- Carries the ring-shaped sensor board that reads a motor's angle, inside a roller.
- Datum: the shaft's collar, 23 mm across, against which the part stands. The board's seat is 6 mm from it.
- Shaft: 17.97 mm, fixed, with a flat 8.5 mm from the axis. It is 5 mm long, and its middle lies 3 mm from the collar. The flat faces 90° and sets the board's angle.
- Board: 40 mm outside, 18.5 mm bore. Three M2 screws on a 23.5 mm circle at 30°, 150° and 270°. Its solder pads sit at 16.5 mm radius and mustn't touch metal.
- A ring magnet turns 2.5 mm beyond the board.
- Loads are slight, but the angle must not shift under vibration. The winding beside it may reach 130 °C, where the driver stops the motor.
- 1,500 a year.

The board must stand square to the magnet and keep its angle, so its holder is a plain ring turned from 6061 bar. Aluminium is non-magnetic and so leaves the magnet's field alone.

- The bore is 18 mm, a close slide on the shaft. The ring butts against the collar, which sets the distance to the magnet. The seat for the board is faced in soft jaws to be parallel to that end.
- The outside is 29 mm. It ends 2 mm inside the solder pads' circle and leaves 1.75 mm of wall on both sides of the M2 holes.
- One M3 set screw bears on the shaft's flat and fixes the angle. It enters at 90°, midway between two board screws, so the threads don't meet. It and the board's screws go in with thread-locker good for 150 °C, since vibration would work them loose.
- Chamfers at the collar's end lead the ring onto the shaft.

The model, in FreeCAD:

```python
"""Sensor hub."""

import math
import FreeCAD as App
import Part
from FreeCAD import Vector

LEAD_IN = 0.5
HUB_D, HUB_BORE, HUB_L, HUB_PCD, HUB_SCREWS = 29, 18, 6, 23.5, (30, 150, 270)


def half_section():
    """Half section of a turned piece, with its lead-ins at the corners."""
    outer, inner = HUB_D / 2, HUB_BORE / 2
    points = [
        Vector(inner + LEAD_IN, 0, 0),
        Vector(outer - LEAD_IN, 0, 0),
        Vector(outer, 0, LEAD_IN),
        Vector(outer, 0, HUB_L),
        Vector(inner, 0, HUB_L),
        Vector(inner, 0, LEAD_IN),
    ]
    return Part.Face(Part.makePolygon(points + points[:1]))


def hub_screw_places():
    return [(HUB_PCD / 2 * math.cos(math.radians(a)), HUB_PCD / 2 * math.sin(math.radians(a))) for a in HUB_SCREWS]


hub = half_section().revolve(Vector(0, 0, 0), Vector(0, 0, 1), 360)
for x, y in hub_screw_places():
    hub = hub.cut(Part.makeCylinder(2 / 2, HUB_L, Vector(x, y, 0)))  # tapped M2
hub = hub.cut(Part.makeCylinder(3 / 2, HUB_D, Vector(0, 0, HUB_L / 2), Vector(0, 1, 0)))  # tapped M3

result = hub
Part.show(result)
```
